Four supports hold a delivery robot's equipment deck above its base plate, with the battery between them.
- Base plate 8 mm thick, deck 4 mm thick, their facing surfaces 132 mm apart. Both have 6.6 mm holes at (±106, ±175) from the robot's axis, for M6 × 16 screws from outside.
- The battery, 140 mm wide, slides out between the rear pair.
- Loads on all four together: 330 N of upper body downward; 480 N upward from the wheel springs when both wheels are fully raised; 200 N sideways in the hardest braking.
- The deck is removed for service, so the threads must survive repeated use.
- Quantity: 12,000 a year.

The length is given, so the choices are section and thread. A round bar sawn to 132 mm and tapped at both ends needs no other work. I take 16 mm free-cutting steel: it taps cleanly, and its threads outlast aluminium ones when the deck comes off for service. Zinc plating protects it.

The ends give a flat seat well beyond the 6.6 mm holes, and the rear pair leaves 212 − 16 = 196 mm for the 140 mm battery.

Sideways load governs. Each pillar takes 50 N, and with both ends held the moment is 50 × 66 = 3,300 N mm. On the bored section's 394 mm³ that is 8 MPa. The springs' pull adds under 1 MPa.

Each thread is 15 mm deep. The screws reach 8 mm in from the base and 12 mm from the deck, so neither bottoms.

The part in FreeCAD (millimetres):

```python
"""Chassis pillar."""

import FreeCAD as App
import Part
from FreeCAD import Vector
from math import radians, tan

THREAD_DEPTH = 15
PILLAR_D = 16
PILLAR_L = 132


def tapped(at, way, d, depth):
    """A blind tapped hole: the thread, and the tap drill three pitches deeper."""
    core, deep = (d - PITCH[d]) / 2, depth + 3 * PITCH[d]
    thread = Part.makeCylinder(d / 2, depth, at, way)
    drill = Part.makeCylinder(core, deep - depth, at + way * depth, way)
    tip = Part.makeCone(core, 0, core * tan(radians(31)), at + way * deep, way)
    return thread.multiFuse([drill, tip]).removeSplitter()


PITCH = {3: 0.5, 4: 0.7, 5: 0.8, 6: 1}  # ISO 261, coarse

pillar = Part.makeCylinder(PILLAR_D / 2, PILLAR_L)
pillar = pillar.cut(tapped(Vector(0, 0, 0), Vector(0, 0, 1), 6, THREAD_DEPTH))
pillar = pillar.cut(tapped(Vector(0, 0, PILLAR_L), Vector(0, 0, -1), 6, THREAD_DEPTH))

result = pillar.removeSplitter()
Part.show(result)
```
